Design the hand lever of a toggle latch. It turns 138° on a 3.5 mm rivet, 8.5 mm above the box, over a base 21.2 mm wide with ears of 5 mm radius. From the rivet's axis, with the latch closed: a wire loop's 3.5 mm ends hinge in the lever 12 mm behind and 1 mm below, and the loop's sides stand 30 mm apart. The base supports the lever 47 mm behind, 8.2 mm above the box. When open, base ledges meet it on a face 3.5 mm behind and 5 to 7 mm above the axis. A 6.4 mm spring coil surrounds the rivet; its 0.9 mm leg runs forward 5.2 mm left of centre and 2 mm above the axis, and must push the lever up there with 5 to 24 N. The loop pulls with up to 630 N. Closing against 300 N may take 70 N of thumb. Height limit 18 mm; wet, visible, 200,000 a year.

The lever is a channel of 1.2 mm stainless 304, 24.2 mm wide, blanked from coil, formed in one stroke, then trimmed and pierced from the sides so that opposite holes line up. It is polished because it shows. Its tip is 70 mm behind the rivet, so closing against 300 N takes at most 300 × 11.9 / 70 = 51 N before friction.

The back is arched from 15 mm high down to the root of a finger tab, which rises at 25° and leaves about 12 mm under its tip for a finger. The walls run out at the tab's root, and 70 N at the tip bends the flat part to 70 × 13.5 / 6 = 158 MPa. The back stops 3.5 mm behind the rivet to give the ledges an edge to meet. Between two notches a 15 mm tongue curls down over the coil, with a 1.5 mm slot for the spring's leg.

The model, in FreeCAD:

```python
"""Lever."""

import FreeCAD as App
import Part
from FreeCAD import Vector
from math import acos, atan2, cos, degrees, hypot, pi, radians, sin, sqrt

SHEET = 1.2  # lever and base
BEND_R = SHEET  # inside
PIVOT_Z = 8.5  # above the mounting face
PLAY = 0.2  # on the diameter of each pivot
LEVER_W = 24.2
BACK_Z, SKIRT_Z = 15, 2  # top of the back, lower edge of the walls
SHOULDER_Y, EAR_Y = -3.5, 7.5  # front of the back, front of the ears
NOTCH_R = 0.6  # where the ears meet the back
ARCH_R, ARCH = 175, radians(17)
TAB_W, TAB_L, TAB_R = 25, 13.5, 7.5
TAB_BEND_R, TAB_RISE = 5, radians(25)
FLARE_Y, FLARE_R, FLARE = -52, 8, radians(35)  # the walls open out into the tab
RUN_OUT_Y, RUN_OUT_R, RUN_OUT = -46, 13, radians(45)  # their lower edges sweep up to it
TONGUE_W, TONGUE_Y, TONGUE_R, TONGUE_CURL = 15, -1.3, 6.5, radians(75)
CRANK_Y, CRANK_Z = -12, 7.5  # the loop's pivot; closed, its pull passes 1.9 under the rivet
SLOT_W, SLOT_Z = 1.5, 11  # in the tongue's end, for the spring's short leg
LANCE_Y = -13
LANCE_RISE = radians(40)
WIRE = 3.5
RIVET_D = 3.5
RIVET_HOLE = RIVET_D + 0.1
SPRING_WIRE, COIL_R = 0.9, 2.75
COILS, COIL_PITCH = 14, 0.95
FOOT_X, FOOT_SEAT = 8.2, 5  # the long leg runs straight back, and its toe lies so far up the base's tab
BEND_Z = SHEET + BEND_R
WALL_Z = BACK_Z - BEND_Z
RIVET_Y = -(RIVET_HOLE - RIVET_D) / 2
BASE_Y = RIVET_Y - PLAY / 2
COIL = Vector(0, RIVET_Y, PIVOT_Z - COIL_R + (RIVET_D + SPRING_WIRE) / 2)
KNEE = (
    Vector(FOOT_X, BASE_Y + LANCE_Y, SHEET / 2)
    + Vector(0, cos(LANCE_RISE), sin(LANCE_RISE)) * FOOT_SEAT
    - Vector(0, -sin(LANCE_RISE), cos(LANCE_RISE)) * ((SHEET + SPRING_WIRE) / 2)
    - COIL
)
SLOT_EDGE = Vector(0, TONGUE_Y + sqrt((TONGUE_R - SHEET) ** 2 - (SLOT_Z - BACK_Z + TONGUE_R) ** 2), SLOT_Z) - COIL
START_ANGLE = degrees(atan2(KNEE.z, KNEE.y) - acos(COIL_R / hypot(KNEE.y, KNEE.z))) + 360
END_ANGLE = degrees(atan2(SLOT_EDGE.z, SLOT_EDGE.y) + acos((COIL_R + SPRING_WIRE / 2) / SLOT_EDGE.Length))
TURNS = COILS + (START_ANGLE - END_ANGLE) / 360
LEG_X = FOOT_X - TURNS * COIL_PITCH


def point(y, z, r=0, angle=0):
    """A point in the YZ plane, or one on the circle around it, the angle running from +Z to +Y."""
    return Vector(0, y + r * sin(angle), z + r * cos(angle))


def outline(start, *steps):
    """A closed face; a single point ends a line, a pair is the middle and end of an arc."""
    edges = []
    here = start
    for step in steps:
        if isinstance(step, tuple):
            edges.append(Part.Arc(here, step[0], step[1]).toShape())
            here = step[1]
        else:
            edges.append(Part.LineSegment(here, step).toShape())
            here = step
    if here.distanceToPoint(start) > 1e-6:
        edges.append(Part.LineSegment(here, start).toShape())
    return Part.Face(Part.Wire(edges))


def extrude_both(face, distance):
    """Extrude a face in the YZ plane to both sides."""
    return face.translated(Vector(-distance, 0, 0)).extrude(Vector(2 * distance, 0, 0))


def lever_form(sink, margin=3):
    """The solid under the lever's outer face (sink 0) or inner face (sink SHEET), with a margin to trim."""
    front, half = EAR_Y + margin, LEVER_W / 2 - sink
    arch_r, bend_r, flare_r = ARCH_R - sink, TAB_BEND_R + sink, FLARE_R + sink
    right = [Vector(half, front, -margin)]
    for angle in (0, FLARE / 2, FLARE):
        right.append(Vector(half + flare_r * (1 - cos(angle)), FLARE_Y - flare_r * sin(angle), -margin))
    right.append(right[-1] + Vector(sin(FLARE), -cos(FLARE), 0) * (2 * TAB_L))
    left = [Vector(-p.x, p.y, p.z) for p in right]
    plan = outline(
        left[0],
        right[0],
        right[1],
        (right[2], right[3]),
        right[4],
        left[4],
        left[3],
        (left[2], left[1]),
    ).extrude(Vector(0, 0, 2 * BACK_Z))

    # from the side: arch, bend and finger tab
    arch_z = BACK_Z - ARCH_R
    bend = point(SHOULDER_Y, arch_z, ARCH_R + TAB_BEND_R, -ARCH)
    bend_end = point(bend.y, bend.z, bend_r, pi + TAB_RISE)
    tab_end = bend_end + Vector(0, -cos(TAB_RISE), sin(TAB_RISE)) * (TAB_L + margin)
    side = outline(
        point(front, BACK_Z - sink),
        point(SHOULDER_Y, BACK_Z - sink),
        (point(SHOULDER_Y, arch_z, arch_r, -ARCH / 2), point(SHOULDER_Y, arch_z, arch_r, -ARCH)),
        (point(bend.y, bend.z, bend_r, pi + (TAB_RISE - ARCH) / 2), bend_end),
        tab_end,
        point(tab_end.y, -margin),
        point(front, -margin),
    )
    form = extrude_both(side, 2 * LEVER_W).common(plan).Solids[0]
    edges = [e for e in form.Edges if e.BoundBox.ZMin > 0 and abs(e.CenterOfMass.x) > 1]
    return form.makeFillet(BEND_Z - sink, edges)


tip = SHOULDER_Y - ARCH_R * sin(ARCH) - TAB_BEND_R * (sin(ARCH) + sin(TAB_RISE)) - TAB_L * cos(TAB_RISE)
ear_r = (WALL_Z - SKIRT_Z) / 2

# walls and ears
run_out_end = point(RUN_OUT_Y, SKIRT_Z + RUN_OUT_R, RUN_OUT_R, pi + RUN_OUT)
walls = extrude_both(
    outline(
        point(SHOULDER_Y, BACK_Z + 1),
        point(SHOULDER_Y, WALL_Z + NOTCH_R),
        (
            point(SHOULDER_Y + NOTCH_R, WALL_Z + NOTCH_R, NOTCH_R, pi + pi / 4),
            point(SHOULDER_Y + NOTCH_R, WALL_Z),
        ),
        point(EAR_Y - ear_r, WALL_Z),
        (point(EAR_Y, SKIRT_Z + ear_r), point(EAR_Y - ear_r, SKIRT_Z)),
        point(RUN_OUT_Y, SKIRT_Z),
        (point(RUN_OUT_Y, SKIRT_Z + RUN_OUT_R, RUN_OUT_R, pi + RUN_OUT / 2), run_out_end),
        point(tip - 1, run_out_end.z),
        point(tip - 1, BACK_Z + 1),
    ),
    TAB_W,
)

# finger tab
tab = Part.makeBox(TAB_W, EAR_Y + 1 - tip, BACK_Z + 1, Vector(-TAB_W / 2, tip, 0))
tab = tab.makeFillet(
    TAB_R, [e for e in tab.Edges if abs(e.CenterOfMass.x) > 1 and e.CenterOfMass.y < tip + 1]
)

# tongue that covers the spring
inner_r = TONGUE_R - SHEET
tongue_z = BACK_Z - TONGUE_R
tongue = extrude_both(
    outline(
        point(SHOULDER_Y, BACK_Z),
        point(TONGUE_Y, BACK_Z),
        (
            point(TONGUE_Y, tongue_z, TONGUE_R, TONGUE_CURL / 2),
            point(TONGUE_Y, tongue_z, TONGUE_R, TONGUE_CURL),
        ),
        point(TONGUE_Y, tongue_z, inner_r, TONGUE_CURL),
        (point(TONGUE_Y, tongue_z, inner_r, TONGUE_CURL / 2), point(TONGUE_Y, BACK_Z - SHEET)),
        point(SHOULDER_Y, BACK_Z - SHEET),
    ),
    TONGUE_W / 2,
)

# pivots
pivots = [
    Part.makeCylinder(d / 2, 2 * LEVER_W, Vector(-LEVER_W, y, z), Vector(1, 0, 0))
    for d, y, z in ((RIVET_HOLE, 0, PIVOT_Z), (WIRE + PLAY, CRANK_Y, CRANK_Z))
]

# slot for the spring
slot = Part.makeBox(SLOT_W, EAR_Y, TONGUE_R, Vector(LEG_X - SLOT_W / 2, 0, SLOT_Z - TONGUE_R))

lever = lever_form(0).cut(lever_form(SHEET)).common(walls).common(tab).fuse(tongue).removeSplitter()
for tool in pivots + [slot]:
    lever = lever.cut(tool)

result = lever.removeSplitter()
Part.show(result)
```
